Two battery packs ride side by side on a flat shelf in a drone, tied down by straps. This part lies between packs and shelf, and keeps them from sliding and chafing. Datum: the shelf's centre.

- Shelf: 200 × 156 mm, with four windows of 56 × 44, corners 8, centred at x = ±46, y = ±34.
- Flush screw heads, 6.7 mm wide: four at x = ±92, y = ±68, and two at x = 0, y = ±40. All must stay reachable with the part in place.
- Packs: 190 × 77 × 62 mm each, 3.8 kg together.
- The straps pass round the shelf's long edges.
- Landing: 2.5 g.
- Damp air, from winter cold to warm packs. 60 a year.

Grip and a soft face are all that is asked, so this is flat EPDM rubber, 2 mm thick, cut by laser. EPDM stands damp, cold and warmth, and a cut sheet needs no tool for 60 pieces.

The outline is 174 × 144 mm with 8 mm corners. It ends 6 mm inside the shelf's long edges, clear of the straps, and 13 mm inside its short ones. That also leaves the four corner screws uncovered: their heads begin 2.2 mm beyond the pad. Two 8.5 mm holes open the middle screws.

The four windows repeat the shelf's, so no rubber hangs over an opening. About 15,200 mm² remains. At 2.5 g the packs press with 93 N, or 0.006 MPa, which hardly squeezes the rubber, so the straps stay tight.

CAD program (FreeCAD, mm):

```python
"""Battery pad."""

import FreeCAD as App
import Part
from FreeCAD import Vector

KEY_HOLE = 7.5  # passes an M3 head and its key
DECK_X = -20
DECK_W = 156
DECK_CORNER = 8
DECK_POSTS = [(DECK_X + a * 92, b * 68) for a in (-1, 1) for b in (-1, 1)] + [(DECK_X, b * 40) for b in (-1, 1)]
DECK_WINDOW = (56, 44)
DECK_WINDOW_AT = (46, 34)
PACK_L = 190
PAD_T = 2


def grid(x_pitch, y_pitch, at=(0, 0)):
    return [(at[0] + a * x_pitch / 2, at[1] + b * y_pitch / 2) for a in (-1, 1) for b in (-1, 1)]


def rounded_plate(length, width, radius, x=0, y=0):
    box = Part.makeBox(length, width, PAD_T, Vector(x - length / 2, y - width / 2, 0))
    return box.makeFillet(radius, [e for e in box.Edges if e.BoundBox.ZLength > PAD_T / 2])


pad = rounded_plate(PACK_L - 16, DECK_W - 12, DECK_CORNER)
cuts = [
    rounded_plate(*DECK_WINDOW, DECK_CORNER, x, y)
    for x, y in grid(2 * DECK_WINDOW_AT[0], 2 * DECK_WINDOW_AT[1])
]
cuts += [
    Part.makeCylinder(KEY_HOLE / 2 + 0.5, PAD_T, Vector(0, y, 0))
    for x, y in DECK_POSTS if x == DECK_X
]

result = pad.cut(cuts)
Part.show(result)
```
